A conveyor chain folds by 30 degrees at each hinge as it goes round its ends, and is straight in between. The pin of that hinge is wanted: 4,500 a year.

Measured from the middle of the hinge, along its axis:
- two needle cups, each 10 mm wide, lie between 1.4 and 11.4 mm on either side; needles run directly on the pin, for a nominal 12 mm shaft to h6;
- two fork ears, bored 12 mm, reach from 12.45 to 22 mm;
- fixed walls pass at 23 mm, so nothing may stick out;
- an M4 set screw in one ear, 17 mm from the middle, must stop the pin from turning and creeping, and the pin must still come out afterwards.

The chain pulls with up to 1,085 N. The hinge is greased.

The needles use the pin as their inner race, so the surface must be as hard and round as a bearing's. That leads to 100Cr6: turned from bar, hardened, then centreless ground to 11.99 mm.

Strength is not the question. Half the pull, 543 N, acts over about 10.8 mm between ear and cup: 543 × 10.8 / 169 = 35 MPa in bending.

The pin is 44 mm long, flush with the ears and 1 mm clear of the walls. Both ends have a 0.5 mm chamfer, so it slides through the needles without scoring them.

A neck, 10 mm in diameter and 5 wide, lies 17 mm from the middle. The set screw seats in it and holds the pin endways. Any burr it raises stays below the full diameter, so the pin can be drawn out again. About 2 mm of full diameter on each side of the neck still bears in that ear.

The model, in OpenSCAD:

```openscad
// Hinge pin.

$fn = 96;

LINK_W = 44;
PIN_D = 11.99;  // h6
PIN_NECK_D = 10;
PIN_NECK_W = 5;
SET_SCREW_Y = 17;
EDGE = 0.5;  // lead-in and edge chamfer

module section() {
    difference() {
        polygon([
            [0, -LINK_W / 2],
            [PIN_D / 2 - EDGE, -LINK_W / 2],
            [PIN_D / 2, -LINK_W / 2 + EDGE],
            [PIN_D / 2, LINK_W / 2 - EDGE],
            [PIN_D / 2 - EDGE, LINK_W / 2],
            [0, LINK_W / 2]
        ]);
        translate([PIN_D / 2, SET_SCREW_Y])
            square([PIN_D - PIN_NECK_D, PIN_NECK_W], center = true);
    }
}

module pin() {
    rotate_extrude() section();
}

pin();
```
